Please design the nose cone for the front of a toy's jet pack. It is a visible, rounded nose that a child must not be able to pull off.

Measure from the barrel's front face, rearward positive, on the barrel's axis. The barrel is in two halves that close round your part. Its front wall has a 23.4 mm round opening and ends at 1.4 mm at the seam, 1.53 mm at most higher up. Behind it the bore is 25.4 mm. A water tank lies in the bore from 3.2 mm on; its front end is 21.8 mm across. Ahead, the toy's head begins at −15 mm.

The part carries nothing but handling and may get wet. Numbers: 200,000 a year, one per toy.

A screw or clip would show or could be pulled loose. Since the barrel closes round the nose, a flange behind its front wall holds it with no fastener.

The nose is 23.2 mm across, 0.1 mm a side less than the opening, and stands 13 mm forward, which leaves 2 mm to the head. Its tip is rounded for safety.

The flange is 25 mm across and lies from 1.6 to 3.0 mm. That clears the leaning front wall at its thickest and leaves 0.2 mm to the tank, so the halves close without squeezing it. It overlaps the opening by 0.8 mm all round.

It is moulded in ABS as a hollow shell of about 1.4 mm. The inside follows the outside, so the wall cools evenly and the visible face stays free of sinks. Parting line and gate go on the flange, where the barrel hides them.

The part in OpenSCAD (millimetres):

```openscad
// Nose cone.

$fn = 96;

THIN = 1.4;
NOSE_R = 11.6;
NOSE_L = 13;
NOSE_FLANGE = 1.6;
TANK_FROM = 3.2;
STEPS = 16; // segments per spline span

function size(v) = abs(v.x) + abs(v.y);

// Velocity along dir, as fast at t as the parabola through the first three points
function end_velocity(dir, h, d, t) =
    dir * size(d[0] + (d[1] - d[0]) * (2 * t - h[0]) / (h[0] + h[1])) / size(dir);

// Forward sweep of the tridiagonal system for the knot velocities
function sweep(h, d, v0, i) =
    i == 0 ? [0, v0] :
    let (
        prev = sweep(h, d, v0, i - 1),
        a = 1 / h[i - 1],
        b = 1 / h[i],
        den = 2 * (a + b) - a * prev[0]
    )
    [b / den, (3 * (a * d[i - 1] + b * d[i]) - a * prev[1]) / den];

function velocity(h, d, v0, v1, i) =
    i == len(h) ? v1 :
    let (s = sweep(h, d, v0, i))
    s[1] - s[0] * velocity(h, d, v0, v1, i + 1);

function hermite(p, q, u, v, t) =
    p * (1 + 2 * t) * (1 - t) * (1 - t) + q * t * t * (3 - 2 * t)
    + u * t * (1 - t) * (1 - t) - v * t * t * (1 - t);

// Smooth cubic spline through pts, with the given directions at its ends
function spline(pts, start_dir, end_dir) =
    let (
        n = len(pts) - 1,
        h = [for (i = [0 : n - 1]) norm(pts[i + 1] - pts[i])],
        d = [for (i = [0 : n - 1]) (pts[i + 1] - pts[i]) / h[i]],
        total = h * [for (x = h) 1],
        v0 = end_velocity(start_dir, h, d, 0),
        v1 = end_velocity(end_dir, h, d, total),
        v = [for (i = [0 : n]) velocity(h, d, v0, v1, i)]
    )
    [
        for (i = [0 : n - 1], k = [0 : STEPS - 1])
            hermite(pts[i], pts[i + 1], v[i] * h[i], v[i + 1] * h[i], k / STEPS),
        pts[n]
    ];

outer = spline(
    [[0, -NOSE_L], [3.6, 1 - NOSE_L], [8, -8], [10.5, -3.8], [NOSE_R, 0]],
    [1, 0], [0.15, 1]);
inner = spline(
    [[0, THIN - NOSE_L], [3, 2.3 - NOSE_L], [6.9, -7.2], [9.2, -3.3], [NOSE_R - THIN, 0.2]],
    [1, 0], [0.15, 1]);

module nose() {
    rotate_extrude()
        polygon(concat(
            outer,
            [
                [NOSE_R, NOSE_FLANGE],
                [NOSE_R + 0.9, NOSE_FLANGE],
                [NOSE_R + 0.9, TANK_FROM - 0.2],
                [NOSE_R - THIN + 0.1, TANK_FROM - 0.2]
            ],
            [for (i = [len(inner) - 1 : -1 : 0]) inner[i]]
        ));
}

nose();
```
